A servo motor in a robot's elbow turns a 25 mm shaft through a pair of spur gears, of which the larger is wanted; its mate is hardened and has 30 teeth of module 1 with a 20° pressure angle, on an axis 61 mm away. Along the shaft, counted from a shim ring at 0, the mate's teeth lie at −1 to 11, an 8 mm wide key at 1 to 15, and the inner ring of a tapered roller bearing begins at 16, from where a nut clamps the whole stack. The housing leaves a space of 104 diameter from −5 to 14 and then a 47 mm bore, the wheel carries 8 N m at peak at up to 1,430 rpm in oil, and 1,000 are needed a year.

The centre distance gives 2 × 61 − 30 = 92 teeth, and a tip circle of 94 mm that leaves 5 mm to the housing all round.

The load is light: 8 / 0.046 = 174 N on a tooth. A 10 mm face is ample, and it lies 1 mm inside the mate's at both ends. The mate is hard, so I use 16MnCr5 too, hobbed, case-hardened and ground.

On one side a 38 mm hub runs on to 16 mm. It reaches into the 47 mm bore and bears on the bearing's inner ring, so the nut holds the wheel and no set screw is needed. The hub leaves 3.2 mm of steel over the keyway, and gives the key its full length.

The web stays solid. It is only 10 mm thick, and a plain disc is quick to turn and keeps its shape better in hardening.

The model, in build123d:

```python
"""J4 wheel."""

import math
from typing import NamedTuple
from build123d import *

TOP = Plane.XY
RIGHT = Plane.XZ
CENTRE = (0, 0)
PITCH = {3: 0.5, 4: 0.7, 5: 0.8, 6: 1, 8: 1.25, 10: 1.5, 12: 1.75, 16: 2}
TAP_DRILL = {3: 2.5, 4: 3.3, 5: 4.2, 6: 5, 8: 6.8, 10: 8.5, 12: 10.2, 16: 14}
KEY = {9: (3, 1.4), 12: (4, 1.8), 14: (5, 2.3), 19: (6, 2.8), 25: (8, 3.3), 30: (8, 3.3)}  # DIN 6885: width, depth in hub
DRILL_POINT = 140
SET_SCREW = (3, 4)


def polar(radius, angle, about=CENTRE):
    return about[0] + radius * math.cos(math.radians(angle)), about[1] + radius * math.sin(math.radians(angle))


def corners(x0, y0, x1, y1):
    return [(x0, y0), (x1, y0), (x1, y1), (x0, y1)]


def outline(points, r=0):
    """A face within points (x, y), its corners rounded by r, or each by a third number."""
    face = Face(Wire.make_polygon([p[:2] for p in points]))
    for x, y, *own in points:
        if radius := own[0] if own else r:
            face = face.fillet_2d(radius, [face.vertices().sort_by_distance((x, y, 0))[0]])
    return face


def chamfered(profile):
    """The points (r, z) of a turned profile; a third number chamfers its corner, and a fourth is that chamfer's second leg."""
    points = []
    for before, (r, z, *size), after in zip(profile[-1:] + profile[:-1], profile, profile[1:] + profile[:1]):
        if not size:
            points.append((r, z))
        for other, leg in zip((before, after), 2 * size):
            share = leg / math.dist((r, z), other[:2])
            points.append((r + (other[0] - r) * share, z + (other[1] - z) * share))
    return points


def half_section(profile, plane=TOP):
    """The face that is revolved about the plane's normal."""
    return plane * Face(Wire.make_polygon([(r, 0, z) for r, z in chamfered(profile)]))


def pad(plane, start, end, face, edge=0, mode=Mode.ADD):
    """Extrudes a face between two levels of the plane; edge rounds its far end."""
    solid = Solid.extrude(Pos(0, 0, start) * face, (0, 0, end - start))
    if edge:
        solid = solid.fillet(edge, solid.edges().group_by(Axis.Z)[-1 if end > start else 0])
    add(plane * solid, mode=mode)


def keyway(bore, start, end):
    width, depth = KEY[bore]
    pad(TOP, start, end, outline(corners(0, -width / 2, bore / 2 + depth, width / 2)), mode=Mode.SUBTRACT)


class Side(NamedTuple):
    """A face at a level of a plane; it looks along (1) or against (-1) the plane's normal."""
    plane: Plane
    level: float
    way: int = 1

    def sunk(self, depth):
        return Side(self.plane, self.level - self.way * depth, self.way)

    def at(self, point=CENTRE, down=0, turn=0):
        """A place on the face, or down below it, with z out of the metal."""
        spot = Pos(*point, self.sunk(down).level)
        return self.plane.location * spot * Rot(0, 0, turn) * Rot(0 if self.way > 0 else 180, 0, 0)


def drill_tip(d, angle=DRILL_POINT):
    return d / 2 / math.tan(math.radians(angle / 2))


class Taps(NamedTuple):
    name: str
    side: Side
    points: list
    size: int
    depth: float

    @property
    def drilled(self):
        return self.depth + 2.5 * PITCH[self.size]

    def solids(self):
        core, r = TAP_DRILL[self.size] / 2, self.size / 2
        profile = [(0, -self.drilled - drill_tip(2 * core)), (core, -self.drilled), (core, -self.depth), (r, -self.depth),
                   (r, 0.5), (0, 0.5)]
        solid = Solid.revolve(half_section(profile), 360, Axis.Z)
        return [self.side.at(point) * solid for point in self.points]


def machine(cuts):
    if cuts:
        add([solid for cut in cuts for solid in cut.solids()], mode=Mode.SUBTRACT)


PRESSURE_ANGLE, BACKLASH = 20, 0.08


def set_tap(hub, bore, z):
    return Taps("set screw", Side(RIGHT, hub / 2), [(0, z)], SET_SCREW[0], (hub - bore) / 2 + 1.5)


class Gear(NamedTuple):
    module: float
    teeth: int
    face: tuple  # z from, z to
    hub: tuple  # d, and the z where it ends above the face
    bore: int
    pinned: bool = False  # kept on its key by a set screw, where no nut clamps it
    cuts: tuple = ()
    foot: float = 0  # how far the hub goes on below the face

    @property
    def span(self):
        return self.face[0] - self.foot, self.hub[1]

    @property
    def set_taps(self):
        return [set_tap(self.hub[0], self.bore, (self.face[1] + self.hub[1]) / 2)] * self.pinned

    def blank(self, stock=0):
        tip, bore, (low, high) = self.module * (self.teeth + 2) / 2, self.bore / 2 - stock, self.face
        hub, (start, end) = self.hub[0] / 2, self.span
        foot = [(hub, start, 0.5), (hub, low)] if self.foot else []
        return [(bore, start, 0.5 + stock), *foot, (tip, low, 0.3), (tip, high, 0.3), (hub, high), (hub, end, 0.5), (bore, end, 0.5 + stock)]


def half_tooth(module, teeth, r, backlash):
    """Half of an involute tooth at radius r, in degrees."""
    base = module * teeth / 2 * math.cos(math.radians(PRESSURE_ANGLE))
    pitch, here = math.radians(PRESSURE_ANGLE), math.acos(min(base / r, 1))
    return math.degrees((math.pi / 2 - backlash / module) / teeth + math.tan(pitch) - pitch - math.tan(here) + here)


def toothed(module, teeth):
    radii = [module * (teeth / 2 + height) for height in (-1.25, 0, 1.05)]
    flank = [(r, half_tooth(module, teeth, r, BACKLASH)) for r in radii]
    edges = []
    for k in range(teeth):
        rise, fall = ([polar(r, k * 360 / teeth + way * half) for r, half in flank] for way in (-1, 1))
        following = polar(radii[0], (k + 1) * 360 / teeth - flank[0][1])
        edges += [Edge.make_three_point_arc(*rise), Edge.make_line(rise[2], fall[2]),
                  Edge.make_three_point_arc(*fall[::-1]), Edge.make_line(fall[0], following)]
    return Face(Wire(edges))


J4_WHEEL = Gear(1, 92, (0, 10), (38, 16), 25)


def point(place, *spot):
    return [round(v, 3) for v in (place * Pos(*spot or (0, 0, 0))).position]


gear = J4_WHEEL

with BuildPart() as piece:
    revolve(half_section(gear.blank()), Axis.Z)
    pad(TOP, gear.span[0] - 1, gear.span[1] + 1, toothed(gear.module, gear.teeth), mode=Mode.INTERSECT)
    keyway(gear.bore, *gear.span)
    machine([*gear.cuts, *gear.set_taps])

result = piece.part
```
